- The magnetic part of a two-pole induction motor's rotor: 4 kW, 2,900 rpm, 50 Hz.
- Shaft seat inside it: 37.05 across, 110 long; the core must hold 40 N m on it at starting.
- Stator around it: bore 88, 110 long, 24 slots. The shaft may bend by up to 0.1 mm.
- An aluminium cage is cast into it afterwards: 20 bars of about 70 mm² each, joined by end rings between 42 and 86.4 across.
- The motor should start smoothly, without locking to the stator's slots.
- Yearly need: 4,000.

Alternating flux would heat a solid core, so it is a stack of 0.5 mm electrical steel, stamped and interlocked in the die. The discs come out of the stator's bore, which saves sheet.

Outside it measures 87.2, leaving an air gap of 0.4, four times the shaft's bending. The 37 bore shrinks onto the seat with 0.05 of interference; the fit carries far more than 40 N m, so no key cuts the steel.

The 20 slots widen outward, from 3.6 to 7.4, so the teeth between them stay nearly even, 5.7 to 6.1, and no part of a tooth saturates first. Each slot is closed by a bridge of about 0.6, which keeps the molten aluminium in. The stack twists by 15 degrees, one stator slot, so no bar faces a whole slot mouth at once.

The model, in FreeCAD:

```python
"""Rotor core."""

import math

import FreeCAD as App
import Part
from FreeCAD import Vector

CORE_Z = 180
CORE_L = 110
STATOR_BORE = 88
AIR_GAP = 0.4
ROTOR_SEAT = 37
SLOTS = 24
BARS, BAR, SKEW = 20, [(29.5, 1.8), (43, 3.7)], 360 / SLOTS


def outline(points, z):
    """A polygon; the third number rounds its corner."""
    corners = [Vector(u, v, z) for u, v, blend in points]
    arcs = []
    for i, corner in enumerate(corners):
        blend = points[i][2]
        back = (corners[i - 1] - corner).normalize()
        ahead = (corners[(i + 1) % len(corners)] - corner).normalize()
        half = back.getAngle(ahead) / 2
        reach = blend / math.tan(half)
        middle = (back + ahead).normalize() * (blend / math.sin(half) - blend)
        arcs.append(Part.Arc(corner + back * reach, corner + middle, corner + ahead * reach).toShape())
    edges = []
    for i, arc in enumerate(arcs):
        following = arcs[(i + 1) % len(arcs)]
        edges += [arc, Part.makeLine(arc.Vertexes[-1].Point, following.Vertexes[0].Point)]
    return Part.Wire(edges)


def ring(bore, outside, z0, z1):
    base = Vector(0, 0, z0)
    return Part.makeCylinder(outside / 2, z1 - z0, base).cut(Part.makeCylinder(bore / 2, z1 - z0, base))


def rotor_bars():
    """Skewed by one slot of the stator."""
    (r0, w0), (r1, w1) = BAR
    slot = outline([(r0, -w0, 0.8 * w0), (r1, -w1, 0.7 * w1), (r1, w1, 0.7 * w1), (r0, w0, 0.8 * w0)], CORE_Z)
    spine = Part.Wire([Part.makeLine(Vector(0, 0, CORE_Z), Vector(0, 0, CORE_Z + CORE_L))])
    helix = Part.makeHelix(CORE_L * 360 / SKEW, CORE_L, r1)
    helix.translate(Vector(0, 0, CORE_Z))

    sweep = Part.BRepOffsetAPI.MakePipeShell(spine)
    sweep.setAuxiliarySpine(helix, True, 0)
    sweep.add(slot)
    sweep.build()
    sweep.makeSolid()
    bar = sweep.shape()
    return [bar.rotated(Vector(0, 0, 0), Vector(0, 0, 1), i * 360 / BARS) for i in range(BARS)]


core = ring(ROTOR_SEAT, STATOR_BORE - 2 * AIR_GAP, CORE_Z, CORE_Z + CORE_L)
core = core.cut(rotor_bars())

result = core
Part.show(result)
```
